Design the ring that ties a prosthetic wrist coupling to the end of a nylon forearm socket. Datum: the ring's front face, depths measured backward.
- Socket: bored 41.2 mm, with its end face at 4 mm and the bore's floor, which has a 35 mm opening, at 15.2 mm.
- Coupling insert: a 29.9 mm pilot that ends at 11 mm, with three M3 threads in its end on a 24.5 mm circle at 60, 180 and 300 degrees.
- A plug with an 18 mm body passes through the middle.
- A release ring turns just ahead of the front face. Its three 2 mm pins reach 2.8 mm in, at 18.1 mm radius and 30, 150 and 270 degrees. It turns 30 degrees forward and must stop at both ends.
- Two coil springs, 3 mm across and 32 mm long as fitted, push the last two pins back.
- Loads: 500 N pushing in, 156 N pulling out.
- Outside diameter at most 50 mm. 200 a year.

Nearly everything here is round and concentric, so the ring is turned from 6061 bar; the arcs and screw holes are milled in one set-up, which clocks them to each other.

A 47 mm flange, 4 mm thick, rests on the socket's end and takes the 500 N push. The 41 mm shank is bonded over 11 mm. Two grooves, 2 mm wide and 0.8 mm deep, key the adhesive. Even without the grooved length, 156 N over pi x 41 x 7 = 900 mm2 is under 0.2 MPa.

The insert drops into a 30 mm seat and bottoms on a 4 mm floor with three 3.2 mm screw holes and an 18.5 mm opening for the plug.

One short arc, 2.2 mm wide, gives its pin 30 degrees and so forms both stops. Two long arcs, 3.2 mm wide and deep, bed the springs. They leave a 1.5 mm wall to the seat.

CAD program (build123d, mm):

```python
"""Lamination ring. z points forward along its axis, and its front face, the datum, lies at z = -20."""

import math
from collections import namedtuple
from build123d import *

Drilled = namedtuple("Drilled", "at along d depth tap ream sink pitch", defaults=(0, 0, 0, 0))
COARSE = {2: 0.4, 2.5: 0.45, 3: 0.5, 4: 0.7}
Z = Vector(0, 0, 1)


def spot(frame, x=0, y=0, z=0):
    return (frame * Pos(x, y, z)).position


PIN = 2
INSERT_PILOT = 30
INSERT_END = -31
INSERT_PCD = 24.5
COLLAR_TURN = 30
COLLAR_PIN_R = 18.1
COLLAR_PINS = (30, 150, 270)
ARC_D = 3
ARC_FITTED = 32
ARC_DEEP = 3.2
ARC_FROM, ARC_TO = (math.degrees(s / COLLAR_PIN_R) for s in (PIN / 2, PIN / 2 + ARC_FITTED))
RING_Z, RING_FLANGE_D, RING_SHANK_D, RING_END = (-24, -20), 47, 41, -35
RING_PROFILE = [(RING_SHANK_D / 2 - 0.6, RING_END), (RING_SHANK_D / 2, RING_END + 0.6), (RING_SHANK_D / 2, RING_Z[0]), (RING_FLANGE_D / 2, RING_Z[0]),
                (RING_FLANGE_D / 2, RING_Z[1] - 0.4), (RING_FLANGE_D / 2 - 0.4, RING_Z[1])]
RING_SEAT = [(INSERT_PILOT / 2 + 0.35, RING_Z[1]), (INSERT_PILOT / 2, RING_Z[1] - 0.4), (INSERT_PILOT / 2, INSERT_END)]
RING_BORE = 18.5
RING_GROOVES = (-28.5, -32.5)
INSERT_SCREWS = [spot(Rot(0, 0, 120 * k + 60), INSERT_PCD / 2) for k in range(3)]  # they clock the coupling insert to this ring's stops
RING_HOLES = [Drilled(p + Z * INSERT_END, -Z, 3.2, 5) for p in INSERT_SCREWS]


def pitch_of(hole):
    return hole.pitch or COARSE[hole.d]


def turned(profile):
    """The solid that an outline of (radius, z) sweeps about z."""
    with BuildPart() as part:
        with BuildSketch(Plane.XZ):
            Polygon(*profile, align=None)
        revolve(axis=Axis.Z)
    return part.part


def drillings(holes):
    """What drill, tap and countersink take out; threads stand at their major diameter."""
    out = []
    for h in holes:
        r, core = h.d / 2, (h.d - pitch_of(h)) / 2 if h.tap else h.d / 2
        mouth = [(h.sink / 2, -0.3), (h.sink / 2, 0), (r, h.sink / 2 - r)] if h.sink else [(r, -0.3)]
        thread = [(r, h.tap), (core, h.tap)] if h.tap else []
        out.append(Plane(Vector(h.at), z_dir=h.along) * turned([(0, -0.3), *mouth, *thread, (core, h.depth), (0, h.depth + 0.6 * core)]))
    return out


CUT = Mode.SUBTRACT


def tube(bore, d, length):
    return turned([(bore / 2, 0), (d / 2, 0), (d / 2, length), (bore / 2, length)])


with BuildPart() as part:
    add(turned([*RING_PROFILE, *RING_SEAT, (RING_BORE / 2, INSERT_END), (RING_BORE / 2, RING_END)]))
    with BuildSketch(Plane.XY.offset(RING_Z[1])):
        SlotArc(Edge.make_circle(COLLAR_PIN_R, start_angle=COLLAR_PINS[0] + 0.3, end_angle=COLLAR_PINS[0] + COLLAR_TURN - 0.3), PIN + 0.2)  # both stops
        for a in COLLAR_PINS[1:]:
            SlotArc(Edge.make_circle(COLLAR_PIN_R, start_angle=a + 1, end_angle=a + ARC_TO - 1.8), ARC_D + 0.2)  # the springs' beds
    extrude(amount=-ARC_DEEP, mode=CUT)
    add([Pos(0, 0, z) * tube(RING_SHANK_D - 1.6, RING_SHANK_D + 2, 2) for z in RING_GROOVES], mode=CUT)  # keys for the resin
    add(drillings(RING_HOLES), mode=CUT)

result = part.part
```
